The last gear before a drive wheel: it sits on the wheel shaft and takes 400 N m, 1,000 N m peak, at 140 rpm in both directions. We need 200 a year, and our shop can't cut curved bevel teeth.

Zero is the shim against the inner wheel bearing; positive points away from the wheel. The mating pinion has 10 straight teeth, module 4.5, 25° pressure angle, profile shift +0.35. Its axis crosses the wheel's at a right angle at +31.5, and its teeth start 74 mm from that crossing. The ratio is 4.7.

The shaft has a 60 mm pilot up to +10.5 and an involute spline, module 2, 27 teeth, 20° pressure angle, 58 mm across, from +26.5 to +48.5, where it ends with an M16 thread. The housing's wall lies at -9.5, flush with the bearing's 120 mm cup; the bearing's cone, 92 mm across, and the 0.5 mm shim stand out of it up to zero. The room is 222 mm in diameter, and the gear goes in through a 216 mm opening on the side away from the wheel. Oil bath; the bearing behind needs oil too.

The ratio asks for 47 straight teeth, shifted -0.35 to suit the pinion. The blank is turned from 16MnCr5, the teeth are milled, and the gear is case-hardened, ground in the bore and superfinished. At a mean radius of 90 mm the peak tooth force is 1,000 / 0.09 = 11 kN.

The gear is 212 mm across, 5 mm clear of the room's wall, and passes the opening with 2 mm all round. Its teeth run from radius 106 in to 74, where the pinion's start, and end in a turned groove that gives the cutter run-out.

The tooth force pushes the gear toward the wheel, so the rim needs backing. It reaches back to -7, and a dish in the middle lets the bearing nest inside it. Four 8 mm holes through the web feed that bearing with oil.

The bore centres on the 60 mm pilot, then is broached for the spline. The hub ends at +49.5, 1 mm past the shaft, so a washer under an end bolt clamps the gear.

The part in FreeCAD (millimetres):

```python
"""Crown gear. z points away from the wheel and starts at the wheel's middle; the brief's zero, the shim's face, lies at z = 108.5."""

import math

import FreeCAD as App
import Part
from FreeCAD import Vector

PRESSURE_ANGLE = 20
SHAFT_Y = 140
BEVEL_MODULE, BEVEL_TEETH, CROWN_TEETH, BEVEL_PRESSURE_ANGLE = 4.5, 10, 47, 25
BEVEL_ADDENDUM, BEVEL_DEDENDUM, BEVEL_SHIFT, BEVEL_BACKLASH = 0.9, 1.1, 0.35, 0.05
CONE_DISTANCE = BEVEL_MODULE * math.hypot(BEVEL_TEETH, CROWN_TEETH) / 2
CROWN_SPLINE = (2, 27)
SPLINE_PLAY = 0.05
INNER_CONE_Y = 108
CROWN_BORE, CROWN_BACK, CROWN_WEB, CROWN_HUB_R, CROWN_END, CROWN_TOE_R = 60, 101.5, 119, 42, 158, 74
CROWN_SPLINE_Y = 135
CROWN_DISH_R = (59, 66)
CROWN_GROOVE_R = 65
CROWN_HOLE_D, CROWN_HOLE_R = 8, 53  # four holes let oil through to the inner wheel bearing
SHIM_T = 0.5


def polar(r, degrees):
    return r * math.cos(math.radians(degrees)), r * math.sin(math.radians(degrees))


def circle_of(r, count, start=0):
    return [polar(r, start + 360 * k / count) for k in range(count)]


def broken(points):
    """The corners of an outline; one given as (r, z, c) is chamfered by c."""
    out = []
    for k, p in enumerate(points):
        if len(p) == 2:
            out.append(p)
            continue
        for q in (points[k - 1], points[(k + 1) % len(points)]):
            f = p[2] / math.dist(p[:2], q[:2])
            out.append((p[0] + f * (q[0] - p[0]), p[1] + f * (q[1] - p[1])))
    return out


def outline(corners):
    """A face with straight edges between its corners."""
    return Part.Face(Part.makePolygon(corners + corners[:1]))


def section(points):
    """Half the section of a round piece, as (r, z)."""
    return outline([Vector(r, 0, z) for r, z in broken(points)])


def pitch_radius(module, teeth):
    return module * teeth / 2


def spline_radii(spline):
    """Root and tip radius of a splined shaft, and the bore of its hub before broaching."""
    r, module = pitch_radius(*spline), spline[0]
    return r - 1.25 * module, r + module, r - 0.75 * module


def spline_way(spline):
    """The corners of the broached hole that takes a splined shaft."""
    (module, teeth), (_, tip, bore), angle = spline, spline_radii(spline), math.radians(PRESSURE_ANGLE)
    r, involute = pitch_radius(*spline), lambda a: math.tan(a) - a
    half = lambda at: math.degrees(math.pi / 2 / teeth + SPLINE_PLAY / 2 / r + involute(angle) - involute(math.acos(r * math.cos(angle) / at)))
    flank = [(at, half(at)) for at in (bore, r, tip + 0.2 * module)]
    return [polar(at, 360 * k / teeth + turn) for k in range(teeth) for at, turn in [(at, -turn) for at, turn in flank] + flank[::-1]]


def bevel_cones(teeth):
    """Half angles of the pitch, tip and root cones of the bevel pinion or the crown gear, and its shift."""
    mate, shift = (CROWN_TEETH, BEVEL_SHIFT) if teeth == BEVEL_TEETH else (BEVEL_TEETH, -BEVEL_SHIFT)
    pitch, step = math.atan2(teeth, mate), BEVEL_MODULE / CONE_DISTANCE
    return pitch, pitch + (BEVEL_ADDENDUM + shift) * step, pitch - (BEVEL_DEDENDUM - shift) * step, shift


def bevel_flank(teeth, count=6):
    """One flank of the gap on +x, a spherical involute, as rays from the apex: from the round root to past the tip."""
    pitch, tip, root, shift = bevel_cones(teeth)
    pressure, step = math.radians(BEVEL_PRESSURE_ANGLE), BEVEL_MODULE / CONE_DISTANCE
    base = math.asin(math.sin(pitch) * math.cos(pressure))
    involute = lambda a: math.acos(math.cos(a) / math.cos(base)) / math.sin(base) - math.acos(math.tan(base) / math.tan(a))
    gap = (math.pi / 2 - 2 * shift * math.tan(pressure) + BEVEL_BACKLASH / BEVEL_MODULE) / teeth - involute(pitch)
    low, high = max(root + 0.245 * step, base + 0.03 * step), tip + 0.05 * step
    cones = [low + (high - low) * (k / (count - 1)) ** 1.4 for k in range(count)]
    return [Vector(math.sin(a) * math.cos(gap + involute(a)), math.sin(a) * math.sin(gap + involute(a)), math.cos(a)) for a in cones]


def bevel_gap(teeth):
    """The room between two straight bevel teeth; the apex is the origin and the axis +z."""
    pitch, tip, root, _ = bevel_cones(teeth)
    ray = lambda a: Vector(math.sin(a), 0, math.cos(a))
    wires = []
    for distance in (0.62 * CONE_DISTANCE, 1.08 * CONE_DISTANCE):
        flat = lambda v: v * (distance / v.dot(ray(pitch)))
        left = [flat(v) for v in bevel_flank(teeth)]
        right = [Vector(v.x, -v.y, v.z) for v in left]
        over = flat(ray(tip + 0.02))
        left_flank, right_flank = Part.BSplineCurve(), Part.BSplineCurve()
        left_flank.interpolate(left)
        right_flank.interpolate(right[::-1])
        curves = [Part.Arc(right[0], flat(ray(root)), left[0]), left_flank, Part.LineSegment(left[-1], over),
                  Part.LineSegment(over, right[-1]), right_flank]
        wires.append(Part.Wire([c.toShape() for c in curves]))
    return Part.makeLoft(wires, True, True)


CROWN_HUB_BORE = spline_radii(CROWN_SPLINE)[2]
CROWN_R, CROWN_SEAT, CROWN_SLOPE = 106, INNER_CONE_Y + SHIM_T, 1 / math.tan(bevel_cones(CROWN_TEETH)[1])
CROWN_TOE_Y, CROWN_STEP, CROWN_HOLES = SHAFT_Y - CROWN_TOE_R * CROWN_SLOPE, CROWN_SPLINE_Y - 1, circle_of(CROWN_HOLE_R, 4)
CROWN_GEAR = [(CROWN_BORE / 2, CROWN_SEAT, 1), (CROWN_DISH_R[0], CROWN_SEAT), (CROWN_DISH_R[1], CROWN_BACK),
              (CROWN_R, CROWN_BACK, 1), (CROWN_R, SHAFT_Y - CROWN_R * CROWN_SLOPE), (CROWN_TOE_R, CROWN_TOE_Y),
              (CROWN_TOE_R, CROWN_WEB), (CROWN_GROOVE_R, CROWN_WEB), (CROWN_GROOVE_R, CROWN_TOE_Y),
              (CROWN_HUB_R, CROWN_TOE_Y), (CROWN_HUB_R, CROWN_END, 1),
              (CROWN_HUB_BORE, CROWN_END), (CROWN_HUB_BORE, CROWN_STEP, 1), (CROWN_BORE / 2, CROWN_STEP)]

ORIGIN, AXIS = Vector(0, 0, 0), Vector(0, 0, 1)

part = section(CROWN_GEAR).revolve(ORIGIN, AXIS, 360)

gap = bevel_gap(CROWN_TEETH).rotated(ORIGIN, Vector(1, 0, 0), 180).translated(Vector(0, 0, SHAFT_Y))
part = part.cut([gap.rotated(ORIGIN, AXIS, 360 * k / CROWN_TEETH) for k in range(CROWN_TEETH)])

way = outline([Vector(x, y, CROWN_STEP) for x, y in spline_way(CROWN_SPLINE)])
part = part.cut(way.extrude(Vector(0, 0, CROWN_END - CROWN_STEP)))

part = part.cut([Part.makeCylinder(CROWN_HOLE_D / 2, CROWN_END - CROWN_BACK, Vector(x, y, CROWN_BACK)) for x, y in CROWN_HOLES])

result = part
Part.show(result)
```
